A robot's wrist is a milled box that holds a motor and cables, and one side is open for fitting them. Close it. The open side is 234 × 84 mm with corners of 2. The rim is 4 wide along both long sides, so 76 is unsupported between them. Four M3 threads lie 6 in from the edges, one at each corner. It is the outermost face of the wrist and will meet door frames: when the arm slews, stretched out over a metre, it can press this face against an edge with about 190 N. The weight sits at the end of a long arm, so every gram counts. Rain falls on it. 60 a year.

The cover has to be stiff in the middle but light, so I take 5 mm plate of 6061, laser-cut to the box's outline, and let the router sink a pattern of three- and four-sided pockets that leaves a floor of 1.8.

The ribs between them are 5 wide and the full 5 high. One runs straight across at mid-length. If it alone took the 190 N over its 76 mm span, it would see 190 × 76 / 4 on a 5 × 5 section, or 173 MPa, against a yield near 275. The other ribs and the floor share that load.

The rim stays solid, 5.5 along the sides and 12.5 at the ends, so it lies flat on the box and holds the screws. Their M3 heads are countersunk and can't catch on anything. Along the sides the screws are 222 apart, and bare metal on metal would let rain in between them, so the rim is bedded on a film of non-setting flange sealant, which isn't drawn.

The model, in build123d:

```python
"""Wrist cover."""

from build123d import *

BOX_FRONT = -60
BOX_L = 234
BOX_H = 84
COVER_T = 5
COVER_FLOOR = 1.8
COVER_SCREWS = [(x, y) for x in (BOX_FRONT + 6, BOX_FRONT + BOX_L - 6) for y in (6 - BOX_H / 2, BOX_H / 2 - 6)]
CLEARANCE = {3: 3.4, 4: 4.5, 5: 5.5, 6: 6.6, 8: 9}  # ISO 273, medium
UP = (0, 0, 1)


def spot(point, way=UP):
    """The place of a hole or screw: on a face, with z pointing out of it."""
    return Plane(origin=point, z_dir=way).location


def spots(points, z, way=UP):
    return [spot((x, y, z), way) for x, y in points]


def half_section(*corners):
    """Half the section of a turned piece, from corners (diameter, z) or (diameter, z, chamfer)."""
    points, rim = [Vector(c[0] / 2, 0, c[1]) for c in corners], []
    for k, (corner, p) in enumerate(zip(corners, points)):
        rim += [p + (points[n % len(points)] - p).normalized() * corner[2] for n in (k - 1, k + 1)] if len(corner) > 2 else [p]
    return Face(Wire.make_polygon(rim))


def cut_holes(places, *corners):
    with Locations(*places):
        add(Solid.revolve(half_section(*corners), 360, Axis.Z), mode=Mode.SUBTRACT)


def countersunk(places, m, depth):
    head, hole = 2.24 * m, CLEARANCE[m]
    cut_holes(places, (0, 1), (head + 2, 1), (hole, (hole - head) / 2), (hole, -depth), (0, -depth))


def inset(corners, gap, radius, bosses=(), boss_d=0):
    """A pocket between ribs: the cell's outline drawn in by half a rib, less its round bosses, with the cutter's corners."""
    with BuildSketch() as pocket:
        Polygon(*corners, align=None)
        offset(amount=-gap, kind=Kind.INTERSECTION)
        for boss in bosses:
            with Locations(boss):
                Circle(boss_d / 2, mode=Mode.SUBTRACT)
        fillet(pocket.vertices(), radius)
    return pocket.sketch


with BuildPart() as cover:
    with BuildSketch():
        RectangleRounded(BOX_L, BOX_H, 2)
    extrude(amount=COVER_T)
    with BuildSketch(Plane.XY.offset(COVER_T)):
        for i in (-1, 1):
            for k in (-1, 1):
                for cell in ([(0, 0), (38, 0), (72, 39), (0, 39)], [(38, 0), (107, 0), (72, 39)], [(107, 0), (107, 39), (72, 39)]):
                    add(inset([(i * x, k * y) for x, y in cell][::i * k], 2.5, 2.2))
    extrude(amount=COVER_FLOOR - COVER_T, mode=Mode.SUBTRACT)
    countersunk(spots([(x - BOX_FRONT - BOX_L / 2, y) for x, y in COVER_SCREWS], COVER_T), 3, COVER_T)

result = cover.part
```
